The right hand of an exoskeleton needs a housing for its controls, beside the grip.

It sits on the outer face of the hand frame, a plate 62 mm wide. Datum: the middle of the two M3 threads at y ±19; x away from the plate, y back, z toward the wrist.

It holds two rocker switches facing forward, at z ±12, each with a 19 × 12.7 mm body and terminals 17 mm deep. A latching stop button faces the wrist; it has a 16 mm thread, a 24 mm head and a nut 19 mm across flats. A 15 × 15 × 3 mm attitude sensor is glued inside.

Screw heads up to 3 mm high stand on the plate at y ±14.5, z 20 and y ±14, z −20, and a lead comes through it at z −2. Two 3 mm cables arrive from the wrist along y 20.5, at x 5 and 8.5.

Expect knocks, and some condensation. 20 a year.

A box that is open toward the plate covers the screw heads and the lead hole, and needs no lid of its own. With its many openings and only 20 a year, it is sintered in PA12 and painted.

It measures 32 × 52 × 58 mm, with 2 mm walls. The depth comes from the stop button: its 24 mm head, centred at x 17, ends 3 mm inside the outer face. The width stays inside the 62 mm plate, which shields the edges that lie on it from knocks; the outer edges stand 32 mm out and take knocks themselves.

The rockers snap into two openings of 19.2 × 12.9 mm in the front. The button has a 16.2 mm hole in the wrist end. Beside it a notch, open toward the plate, lets the cables in without threading them through a hole.

Two posts at y ±19, joined to the side walls, take long M3 screws. Their heads sit in counterbores 6.5 mm deep. The far end has two slots and two 2.5 mm holes, so that condensation can drain and dry. A shallow groove runs round that end, and the outer edges are chamfered.

The part in CadQuery (millimetres):

```python
"""Switch box right: the left one mirrored. The origin is the brief's datum, but x runs the other way: the box stands out from the plate toward -x."""

import cadquery as cq

CLEAR = {3: 3.4, 4: 4.5, 5: 5.5, 6: 6.6}
COUNTERBORE = {3: 6.5, 4: 8, 5: 10, 6: 11}
CHARGE_HOLE = 16.2
EDGE = 1
BOX = (32, 52, 58)
BOX_WALL = 2
BOX_SCREW_Y = 19
ROCKER_Z = 12
ROCKER = (19, 12.7)
BOX_SEAM, BOX_VENT, BOX_VENTS, BOX_DRAINS = (4, 0.6), (9, 2.5), [(x, -4) for x in (9, 23)], [(x, 12) for x in (9, 23)]
HAND_STOP_AT = (17, 4)
BOX_NOTCH = (11, 17, 24)


def make_switch_box_left():
    depth, height, length = BOX
    part = (
        cq.Workplane("XY")
        .box(depth, height, length, centered=(False, True, True))
        .edges("|X")
        .fillet(3)
        .faces(">X")
        .edges()
        .chamfer(EDGE)
    )

    bosses = (
        cq.Workplane("YZ")
        .pushPoints([(-height / 2, 0), (height / 2, 0)])
        .slot2D(height - 2 * BOX_SCREW_Y + 9.5, 9.5)
        .extrude(depth)
    )
    cavity = (
        cq.Workplane("XY")
        .box(depth - BOX_WALL, height - 2 * BOX_WALL, length - 2 * BOX_WALL, centered=(False, True, True))
        .edges("|X")
        .fillet(1)
        .cut(bosses)
    )
    part = part.cut(cavity)

    # the seam round its end
    seam_plane = cq.Workplane("XY", origin=(-1, 0, BOX_SEAM[0] - length / 2))
    core = (
        seam_plane
        .box(depth + 1 - BOX_SEAM[1], height - 2 * BOX_SEAM[1], BOX_SEAM[1], centered=(False, True, False))
        .edges("|Z")
        .fillet(2 * EDGE)
    )
    seam = seam_plane.box(depth + 2, 2 * height, BOX_SEAM[1], centered=(False, True, False)).cut(core)
    part = part.cut(seam)

    rockers = (
        cq.Workplane("XZ", origin=(0, BOX_WALL - height / 2, 0))
        .pushPoints([(depth / 2, -ROCKER_Z), (depth / 2, ROCKER_Z)])
        .rect(ROCKER[0] + 0.2, ROCKER[1] + 0.2)
        .extrude(BOX_WALL)
    )
    part = part.cut(rockers)

    part = (
        part.copyWorkplane(cq.Workplane("YZ", origin=(depth, 0, 0)))
        .pushPoints([(-BOX_SCREW_Y, 0), (BOX_SCREW_Y, 0)])
        .cboreHole(CLEAR[3], COUNTERBORE[3], 6.5, depth)
    )
    part = (
        part.copyWorkplane(cq.Workplane("XY", origin=(0, 0, length / 2)))
        .pushPoints([HAND_STOP_AT])
        .hole(CHARGE_HOLE, BOX_WALL)
    )

    reach, y0, y1 = BOX_NOTCH
    notch = (
        cq.Workplane("XY", origin=(0, (y0 + y1) / 2, length / 2 - BOX_WALL))
        .box(2 * reach, y1 - y0, BOX_WALL, centered=(True, True, False))
        .edges("|Z")
        .fillet(2)
    )
    part = part.cut(notch)

    end = cq.Workplane("XY", origin=(0, 0, -length / 2))
    vents = end.pushPoints(BOX_VENTS).slot2D(*BOX_VENT).extrude(BOX_WALL)
    drains = end.pushPoints(BOX_DRAINS).circle(BOX_VENT[1] / 2).extrude(BOX_WALL)
    return part.cut(vents).cut(drains)


result = make_switch_box_left().mirror("YZ")
```
